This part joins a drone's motor to the clamps on its arm. Datum: the motor's axis, x outward along the arm.

- Motor above: base 46 mm across, four M3 threads on a 32 mm circle, at 45 degrees to x. They are 6.2 mm deep and open at the top, and the windings start 7 mm above the motor's seat. A 9 mm shaft clip stands 1.1 mm out of its underside.
- Clamps below: two blocks, 8 mm long and 42 mm wide, at x = ±35. M3 bolts pass through them at y = ±16.5.
- The arm's tube lies 7 mm below the part.
- Three 2.6 mm leads leave the motor outward. They must be held down near x = 28, clear of the turning bell, which starts 8 mm above the motor's seat.
- Loads: 42 N upward and 1.19 N m about the axis.
- 300 a year, used outdoors.

Everything lies in one plane, so a laser-cut plate of 6061-T6 does the job, 1.9 mm thick.

It is 82 x 43 mm, which covers both clamps. A 50 mm disc in the middle widens it, so that the whole 46 mm motor base is supported. The thrust lifts the plate between bolts 70 mm apart: 42 × 70 / 4 = 735 N mm. Across the middle, 35 mm of metal remains beside the bore, so the stress is about 35 MPa.

The 15 mm bore clears the shaft clip, which stays within the plate's thickness. Motor screws come from below through 3.4 mm holes. M3 x 8 screws reach 6.1 mm into the base, and their 3 mm heads fit above the tube.

Two slots at x = 28, their centres 11 mm apart, take a small cable tie. It holds the three leads side by side on the plate, and a pull on them ends there, not in the windings.

The model, in CadQuery:

```python
"""Motor plate."""

from math import cos, radians, sin
import cadquery as cq

THICK = 1.9
M3_CLEAR = 3.4
CLAMP_BOLTS = 33
MOUNT_SPAN = 70
MOUNT_PLATE = (82, 43)
MOUNT_CORNER = 5
MOTOR_PAD_D, MOTOR_PAD_BORE = 50, 15
LEAD_TIE_AT = 28
LEAD_TIE_SPAN = 9
LEAD_TIE_W = 2.5
MOTOR_PCD = 32  # four M3, the usual face of 60 mm outrunners
TIE_T = 1
SIDES = (1, -1)


def turned(x, y, angle):
    """The point x, y turned about the origin."""
    c, s = cos(radians(angle)), sin(radians(angle))
    return x * c - y * s, x * s + y * c


def grid(width, depth, x=0, y=0):
    """The four corners of a rectangle about x, y."""
    return [(x + i * width / 2, y + j * depth / 2) for j in SIDES for i in SIDES]


MOTOR_SCREWS = [turned(MOTOR_PCD / 2, 0, 45 + 90 * k) for k in range(4)]

pad = cq.Workplane("XY").circle(MOTOR_PAD_D / 2).extrude(THICK)

plate = (
    cq.Workplane("XY")
    .rect(*MOUNT_PLATE)
    .extrude(THICK)
    .edges("|Z")
    .fillet(MOUNT_CORNER)
    .union(pad)
    .faces(">Z")
    .workplane(origin=(0, 0, THICK))
    .hole(MOTOR_PAD_BORE)
    .pushPoints(grid(MOUNT_SPAN, CLAMP_BOLTS) + MOTOR_SCREWS)
    .hole(M3_CLEAR)
    .pushPoints([(LEAD_TIE_AT, j * (LEAD_TIE_SPAN / 2 + TIE_T)) for j in SIDES])
    .slot2D(2 * LEAD_TIE_W, 2.5 * TIE_T)
    .cutThruAll()
)

result = plate
```
